This is the connection side of a robot's control box. It closes one open end of a folded shell of 1.5 mm steel, 178 mm deep and 318 mm high outside, with outer corners of 3 mm radius.

Positions are from the lower corner on the beam side, depth first, then height:
- mains gland, M20: 115, 248
- pendant socket, M20: 115, 188
- earth stud, M5: 60, 248
- snap-in main switch, body 22 x 30 mm: 60, 188
- 32-pole machine socket: 115, 93. Its body needs 48 x 74 mm, and its flange has M4 holes at 42 x 92 mm.

The machine's plug is pushed in and pulled out by hand. The panel must conduct to earth, and hands touch its rim. Make 300 a year.

One flat plate of 1.52 mm DC01, the shell's own gauge, closes the end. It is cut to 178 x 318 mm with 3 mm corners, so its rim follows the shell and can be TIG-welded to it. Being steel throughout, box and panel share one earth. The box is painted after welding, and paint would insulate the earth lug. A spot of 12 mm round the earth hole is therefore masked on the inner face, so that the lug lies on bare steel.

All openings come off the laser in the same cut. The two M20 fittings get 20.5 mm holes, and the earth stud 5.5 mm. The switch opening has 0.1 mm of play on each side, so that its barbs hold. The machine socket's opening has 2 mm corner radii.

An M4 screw would find only two threads in this sheet, and this socket is pulled by hand. Its four holes are therefore 5.4 mm, for pressed-in clinch nuts. The rim's edges are broken by 0.3 mm, because hands reach them.

The model, in FreeCAD:

```python
"""Socket end. x runs into the box, y away from the beam, z up. The lower corner on the beam side, from which the brief measures, is at (53, 100, 82) on the outer face."""

import FreeCAD as App
import Part
from FreeCAD import Vector

RIGHT = Vector(1, 0, 0)


def both(half, middle=0):
    return (middle - half, middle + half)


CLEARANCE = {3: 3.4, 4: 4.5, 5: 5.5, 6: 6.6, 8: 9, 12: 13.5}
CLINCH = (5.4, 0.9, 7.9, 2)  # M4 clinch nut: shank and its length, body and its height
THIN = 1.52
EDGE_BREAK = 0.3  # on cut edges that a hand meets
BOX_X = (53, 553)
BOX_Y = (100, 278)
BOX_Z = (82, 400)
MAINS_AT, PENDANT_AT, MACHINE_AT, EARTH_AT = (215, 330), (215, 270), (215, 175), (160, 330)
MAIN_SWITCH_AT, MAIN_SWITCH = (160, 270), (22, 30, 25)  # body: width, height and depth
MACHINE_CUTOUT = (48, 74)
MACHINE_BOLTS = [(y, z) for y in both(21, MACHINE_AT[0]) for z in both(46, MACHINE_AT[1])]


def oblong(a, b, radius=0):
    """A block through the sheet over two spans, across y and z, with rounded corners if a radius is given."""
    block = Part.makeBox(THIN, a[1] - a[0], b[1] - b[0], Vector(BOX_X[0], a[0], b[0]))
    if radius:
        middle = BOX_X[0] + THIN / 2
        corners = [e for e in block.Edges if abs(e.CenterOfMass.x - middle) < 0.01]
        block = block.makeFillet(radius, corners)
    return block


def drill(d, spots):
    """Cutters for round holes through the sheet at points (y, z)."""
    return [Part.makeCylinder(d / 2, THIN, Vector(BOX_X[0], y, z), RIGHT) for y, z in spots]


def break_edges(part, t):
    """Chamfers the cut edges of a sheet of thickness t, on both of its faces."""
    middle = BOX_X[0] + t / 2
    return part.makeChamfer(EDGE_BREAK, [e for e in part.Edges if abs(e.CenterOfMass.x - middle) > 0.01])


def make_socket_end():
    part = break_edges(oblong(BOX_Y, BOX_Z, 2 * THIN), THIN)
    cuts = drill(20.5, [MAINS_AT, PENDANT_AT])  # M20 gland and socket
    cuts += drill(CLEARANCE[5], [EARTH_AT])
    cuts.append(oblong(*(both(size / 2 + 0.1, middle) for size, middle in zip(MAIN_SWITCH, MAIN_SWITCH_AT))))
    cuts.append(oblong(*(both(size / 2, middle) for size, middle in zip(MACHINE_CUTOUT, MACHINE_AT)), 2))
    cuts += drill(CLINCH[0], MACHINE_BOLTS)
    return part.cut(cuts)


result = make_socket_end()
Part.show(result)
```
